A ball screw in a positioning stage is held axially by two 6 x 15 x 5 mm angular contact bearings in a motor bracket. We need the part that clamps their outer rings into the seat. The pair stands 0.1 to 0.3 mm proud of the bracket's face and must be gripped every time, while the inner rings and the 8 mm screw turn freely through the middle. Around the seat's centre the bracket has four M3 threads, 7 mm deep, at ±10.5 mm across and ±5.5 mm up; its face reaches at least 9.5 mm above the centre. A stalled motor pushes with 1,000 N either way. Three go into each stage, 180 a year, in a clean dry room.

The rings stand proud, so a flat plate can clamp them without any spigot to machine. I cut it from 4 mm 6061 sheet by laser, drill the holes, tumble it and anodise it, which suits 180 simple plates a year.

The outline is 30 x 19 mm with 1 mm bevelled corners, so it stays within the bracket's face. The 12.5 mm bore leaves 1.25 mm of overlap on the 15 mm outer ring, and clears the inner ring and the screw. Four 3.4 mm holes match the bracket.

At 0.3 N·m each M3 pulls about 0.3 / (0.2 × 0.003) = 500 N. Four give 2,000 N, twice the stall load, so the rings stay seated. I wouldn't tighten further: beside the bore only 3.25 mm of metal is left on each side, and the plate has to bridge the gap under it.

The part in CadQuery (millimetres):

```python
"""Bearing cap."""

import cadquery as cq

CLEARANCE = {2: 2.4, 2.5: 2.9, 3: 3.4, 4: 4.5, 5: 5.5, 6: 6.6}

BIG_SHOULDER = 12.5
CAP_T = 4

result = (
    cq.Workplane("XY")
    .box(30, 19, CAP_T, centered=(True, True, False))
    .edges("|Z")
    .chamfer(1)
    .faces(">Z")
    .workplane(origin=(0, 0, CAP_T))
    .hole(BIG_SHOULDER)
    .rarray(21, 11, 2, 2)
    .hole(CLEARANCE[3])
)
```
